- Holds the shoulder servo of a small arm upright on its turntable.
- Datum: turntable's top, z = 0, on its axis; the shoulder axis runs along y at z = 33.8.
- Turntable: four M3 screws at radius 16.5, at 45°, heads 1.65 high. A 19 mm bore in its centre must stay open for a screwdriver.
- Servo: x ±10, y ±19.1, lower end at z = 3.8. M2 threads on the +y side at (x, z) = (±7, 13.3), (0, 6.3); on the −y side at (±7, 6.3).
- The upper arm swings outside y = ±26, within 16 mm of the shoulder axis when level.
- Load: 3.4 N m about the shoulder axis.
- Indoor use.
- Needed: 1,000 a year.

Two faces of the servo have to be tied to one flat seat, which is a U of folded sheet: 5052-H32, 1.9 mm.

The cheeks' inner faces are 38.2 mm apart, the servo's own width, so its screws pull without bending them. They are 22 mm wide and stop at z = 16.8, 1 mm below the level arm. Just above the bend, 1.7 N m a cheek gives 6 × 1,700 / (1.9 × 22²) = 11 MPa. Past the bend the same moment twists the flat base, and this is the weakest place: 3 × 1,700 / (22 × 1.9²) = 64 MPa of shear, where the sheet yields at about 0.58 × 190 = 110. Both cheeks have the same five 2.4 mm holes; one side uses three and the other two. The lower three end 1.3 mm from the bend, less than the sheet's thickness, and folding would pull them out of round. So only the upper two are cut in the flat sheet; the lower three are drilled after folding, in a jig pinned to the upper two.

The base widens to a 31 mm square round the four M3 holes, and ends before the bends begin. With 1.9 mm of sheet and heads of 1.65, there is 0.25 mm left under the servo, so these screws go in first. A 19 mm hole continues the turntable's bore for the screwdriver.

CAD program (CadQuery, mm):

```python
"""Shoulder bracket."""

import cadquery as cq

SHEET = 1.9
M2_HOLE = 2.4
M3_HOLE = 3.4
BOX_TOP = 88.1
DECK_POST_L = 30
DECK_TOP = BOX_TOP + DECK_POST_L + SHEET
ARM_POST_L = 45
POST_HEAD_L = 15
WING_H = ARM_POST_L + POST_HEAD_L
ARM_DECK_TOP = DECK_TOP + WING_H + SHEET
HOUSING_TOP = 12
HOUSING_LIP = 2
BEARING_TOP = HOUSING_TOP - HOUSING_LIP
TURNTABLE_H = HOUSING_LIP + 3.8
TURNTABLE_BORE = 19
TURNTABLE_SCREW_R = 16.5
TURNTABLE_TOP = ARM_DECK_TOP + BEARING_TOP + TURNTABLE_H
SERVO_HALF = 19.1
SERVO_W = 20
DRIVE_HOLES = [(-20.5, -7), (-20.5, 7), (-27.5, 0)]
IDLER_HOLES = [(-27.5, -7), (-27.5, 7)]
SHOULDER_Z = 231.5
LINK_HALF = 16
LINK_Y = SERVO_HALF + SHEET

axis, half = SHOULDER_Z - TURNTABLE_TOP, SERVO_W / 2 + 1

channel = (
    cq.Workplane("XY")
    .box(2 * half, 2 * LINK_Y, axis - LINK_HALF - 1, centered=(True, True, False))
    .edges("|X and <Z")
    .fillet(2 * SHEET)
    .faces(">Z or <X or >X")
    .shell(-SHEET)
    .faces(">Z")
    .edges("|Y")
    .fillet(2)
)

plate = (
    cq.Workplane("XY")
    .box(31, 31, SHEET, centered=(True, True, False))
    .edges("|Z")
    .fillet(4)
)

bracket = (
    channel.union(plate)
    .faces("<Z")
    .workplane(origin=(0, 0, 0))
    .hole(TURNTABLE_BORE)  # continues the turntable's bore, for the screwdriver
    .faces("<Z")
    .workplane(origin=(0, 0, 0))
    .polarArray(TURNTABLE_SCREW_R, 45, 360, 4)
    .hole(M3_HOLE)
)

# the lower three are drilled after folding
link_holes = (
    cq.Workplane("XZ")
    .pushPoints([(y, axis + x) for x, y in DRIVE_HOLES + IDLER_HOLES])
    .circle(M2_HOLE / 2)
    .extrude(LINK_Y + 1, both=True)
)

result = bracket.cut(link_holes)
```
